We need the two end walls of a heated solvent chamber, 400 a year. They also carry the chamber on the cabinet's floor. Measure from the floor's top and from the wall's inner face, at the middle of its depth.

The chamber is 240 mm deep outside. Its 1 mm stainless floor meets the wall at 48 mm height in the middle, rising to 54 mm at front and rear. A foam gasket 10 mm wide lies on its rim at 242.5 mm, from 1 to 11 mm outside the wall's inner face, and needs a flat landing under its whole width.

The cabinet's floor is painted aluminium with 4.5 mm holes, 11 mm outside the wall and 100 mm either side of the middle; M4 screws come from below. On the left an 8 mm drain hose, in a grommet for a 12 mm hole, passes 108 mm behind the middle at 20 mm height.

Blocks inside reach 150 °C, and the cabinet's floor should stay cool. Each wall carries about 50 N.

Solvents and welding to a stainless floor settle the material: 1 mm 304, laser cut and bent. I let the wall run on down past the chamber's floor as its own leg, which saves separate feet. A 14 mm lip on top takes the gasket, and an 18 mm foot below has two pressed-in M4 nuts. Both turn outward, away from spills. The lip is flat from 2.5 mm out, where its bend ends, so 8.5 of the gasket's 10 mm lie on the flat and the rest on the end of the bend. That misses the flat landing by 1.5 mm. The gasket must be cut to lie 1.5 mm further out, from 2.5 to 12.5 mm; the lip still reaches 1.5 mm beyond it.

The leg would also lead heat down. A window of 170 x 26 mm below the chamber's floor cuts most of that path. The drain hose needs a hole on the left only, but I put one at both ends, 108 mm from the middle. The piece is then symmetrical, and one shape serves left and right.

At the height of those holes 46 mm of the 240 mm width is left to conduct heat. It is still ample for the load: 50 N on 46 mm² is about 1 MPa.

The model, in FreeCAD:

```python
"""Liner side. An end of the chamber, which runs on down as its leg."""

import FreeCAD as App
import Part
from FreeCAD import Vector

SHEET = 1
FLOOR_T = 2
BEND_R = 1.5
CLINCH = {3: (4.2, 6.3, 1.5), 4: (5.4, 7.9, 2), 5: (6.4, 8.7, 2)}  # self-clinching nut: hole, body, height
LEAD_HOLE = 12
Z_BASE = 12  # underside of the cabinet's floor, above the bench
Z_FLOOR = Z_BASE + FLOOR_T
Y_LINER = (-260, -20)
Z_LINER = 62
Z_LINER_TOP = 256.5
LINER_LIP = 14
Y_LINER_MID = sum(Y_LINER) / 2
Y_DRAIN_HOSE = -32
Z_DRAIN = 34
X, Z = Vector(1, 0, 0), Vector(0, 0, 1)
SIDES = (-1, 1)

LINER_FEET = [(11, s * 100) for s in SIDES]


def folded(points, width):
    """A folded sheet, from the outline of its section with sharp corners. Its web stands on x = 0; BEND_R is the inside radius."""
    corners = [Vector(x, -width / 2, z) for x, z in points]
    sheet = Part.Face(Part.makePolygon(corners + corners[:1])).extrude(Vector(0, width, 0))
    for x, radius in ((0, BEND_R + SHEET), (SHEET, BEND_R)):
        bends = [e for e in sheet.Edges if e.BoundBox.YLength > width / 2 and abs(e.CenterOfMass.x - x) < 1e-4]
        sheet = sheet.makeFillet(radius, bends)
    return sheet


def holes(places, d, way=Z, depth=4):
    return [Part.makeCylinder(d / 2, 2 * depth, p - way * depth, way) for p in places]


def rounded(width, height, radius, z, depth=2):
    """A cutter along x with rounded corners, centred on height z."""
    block = Part.makeBox(2 * depth, width, height, Vector(-depth, -width / 2, z - height / 2))
    return block.makeFillet(radius, [e for e in block.Edges if e.BoundBox.XLength > depth])


top, depth = Z_LINER_TOP - Z_FLOOR, Y_LINER[1] - Y_LINER[0]
side = folded(
    [
        (LINER_LIP, top),
        (0, top),
        (0, 0),
        (18, 0),
        (18, SHEET),
        (SHEET, SHEET),
        (SHEET, top - SHEET),
        (LINER_LIP, top - SHEET),
    ],
    depth,
)
cuts = holes([Vector(x, y, 0) for x, y in LINER_FEET], CLINCH[4][0])
cuts += holes([Vector(0, s * (Y_DRAIN_HOSE - Y_LINER_MID), Z_DRAIN - Z_FLOOR) for s in SIDES], LEAD_HOLE, X)  # for the drain hose
cuts.append(rounded(170, 26, 8, (Z_LINER - Z_FLOOR) / 2))  # keeps the heat from the floor

result = side.cut(cuts)
Part.show(result)
```
